This part grips a polished 6 mm steel dip tube at any height in the lid of a bench bioreactor, and lets go when its nut is slackened so that the tube can slide; an O-ring lower down does the sealing. Taking the top face of the tube's gland as datum, the gland has a conical mouth, 7.9 mm across at that face and narrowing at 20° to the axis to a 6.2 mm bore, while the M10 x 1 cap nut has a 9 mm recess whose flat floor, with a 6.2 mm hole for the tube, starts 5 mm above the datum and can come 2 mm lower. Hand tightening gives about 0.5 N m, pushing a hose onto the tube takes an estimated 30 N, the tube is put in from above, and we need 600 a year that stand detergent, 70% ethanol and steam at 121 °C, made without moulds.

The tube must be held without being marked, because the same surface later slides through an O-ring. PEEK is softer than the steel tube and stands steam at 121 °C. At 600 a year without moulds, it is turned from rod and slit.

The nose is a 20° cone that matches the gland. It starts at 6.8 mm, so it enters 1.5 mm before it touches. A 1 mm slit through one side lets the 6 mm bore close by up to 1 / π = 0.3 mm; an unslit ring would hardly close at all.

The nut pushes with 0.5 / (0.2 x 0.010) = 250 N. With friction of about 0.2, the cone turns that into roughly 250 / tan(20° + 11°) = 416 N of squeeze and 83 N of grip, against the 30 N needed. This is to be tested. Friction also stays below tan 20° = 0.36, so with the nut slack, an upward pull on the tube should free the cone.

The body is 8.6 mm across, loose in the 9 mm recess. The bore's upper mouth flares to 6.6 mm, wider than the nut's hole, and guides the tube in.

The part in OpenSCAD (millimetres):

```openscad
// Ferrule, nose down. Heights start at the nose's end, which sits 1.5 mm below the gland's top face.

$fn = 96;
eps = 0.01;

FERRULE_D = 8.6;
FERRULE_H = 6.5;
FERRULE_NOSE = 6.8;
FERRULE_CONE = 20;
FERRULE_MOUTH = 6.6;
FERRULE_SLIT = 1;
TUBE_D = 6;

MOUTH_ANGLE = 60;

cone = (FERRULE_D - FERRULE_NOSE) / 2 / tan(FERRULE_CONE);
mouth = (FERRULE_MOUTH - TUBE_D) / 2 / tan(MOUTH_ANGLE / 2);

// The half section through (radius, height) points.
module section() {
    polygon([
        [TUBE_D / 2, 0],
        [FERRULE_NOSE / 2, 0],
        [FERRULE_D / 2, cone],
        [FERRULE_D / 2, FERRULE_H],
        [FERRULE_MOUTH / 2, FERRULE_H],
        [TUBE_D / 2, FERRULE_H - mouth]
    ]);
}

module ferrule() {
    difference() {
        rotate_extrude() section();
        translate([0, -FERRULE_SLIT / 2, -eps])
            cube([FERRULE_D, FERRULE_SLIT, FERRULE_H + 2 * eps]);
    }
}

ferrule();
```
